Behind each motor bracket of a ceiling-hung robot, a gusset keeps the bracket square to the base plate above it. We need 600 a year. Measure x back from the bracket's rear face and y up from the shoulder axis.

- Base plate: underside at y = 74, 8 mm thick, with a slot of 16.4 x 8.4 mm centred at x = 56.
- Bracket: 8 mm thick, with an upright slot of 16.4 x 8.4 mm centred at y = 7.
- A weld bead runs in the corner between the two.
- The gusset's plane lies 82 mm to the side of the shoulder axis. The gearbox seat there has a radius of 61.5 mm.
- Load: 200 N sideways at an elbow up to 424 mm below the axis.
- The joint is permanent and gets hosed down.

The side force bends the bracket about the base plate with 200 × (0.424 + 0.074) = 100 N m. The tab 56 mm back takes this as 1.8 kN, or 14 MPa over its 16 x 8 mm.

Both slots suit 8 mm sheet, so I laser-cut the gusset from 304 and weld it to both neighbours. One tab goes up into the plate and one forward into the bracket, each 6 mm long, so the gusset sets the right angle in the jig.

It runs 128 mm along the plate and reaches down the bracket to 40 mm below the axis, past the middle of the gearbox seat. The free edge slopes between the two, because metal outside that line would carry little. The inner corner is cut off by 8 mm to clear the weld bead. At 8 mm thick it stays 16.5 mm clear of the seat.

The part in build123d (millimetres):

```python
"""Gusset."""

from build123d import *

PLATE_T, PLATE_TOP = 8, 82  # top face above the shoulders
TAB_L = 16
TAB_H = 6
BRACKET_V = 41
GUSSET_TAB_V = 105
GUSSET_TAB_Z = 7
GUSSET_BELOW, GUSSET_FOOT, GUSSET_L, GUSSET_TIP = 40, 32, 128, 32
PLATE_UNDER = PLATE_TOP - PLATE_T


def outline(*points):
    """A closed outline through (x, y); a third number rounds that corner, or chamfers it if negative."""
    with BuildSketch() as shape:
        with BuildLine():
            Polyline(*[p[:2] for p in points], close=True)
        make_face()
        for x, y, edge in (p for p in points if len(p) == 3):
            corner = shape.vertices().sort_by_distance((x, y, 0))[0]
            fillet(corner, edge) if edge > 0 else chamfer(corner, -edge)
    return shape.sketch


def gusset_blank():
    """x from the bracket's back, y up from the shoulder axis."""
    with BuildSketch() as blank:
        add(outline((0, -GUSSET_BELOW), (GUSSET_FOOT, -GUSSET_BELOW, 6), (GUSSET_L, PLATE_UNDER - GUSSET_TIP, 6), (GUSSET_L, PLATE_UNDER), (0, PLATE_UNDER, -8)))
        with Locations((GUSSET_TAB_V - BRACKET_V - PLATE_T, PLATE_UNDER)):
            Rectangle(TAB_L, 2 * TAB_H)
        with Locations((0, GUSSET_TAB_Z)):
            Rectangle(2 * TAB_H, TAB_L)
    return blank.sketch


with BuildPart() as gusset:
    extrude(gusset_blank(), PLATE_T, dir=(0, 0, 1))

result = gusset.part
```
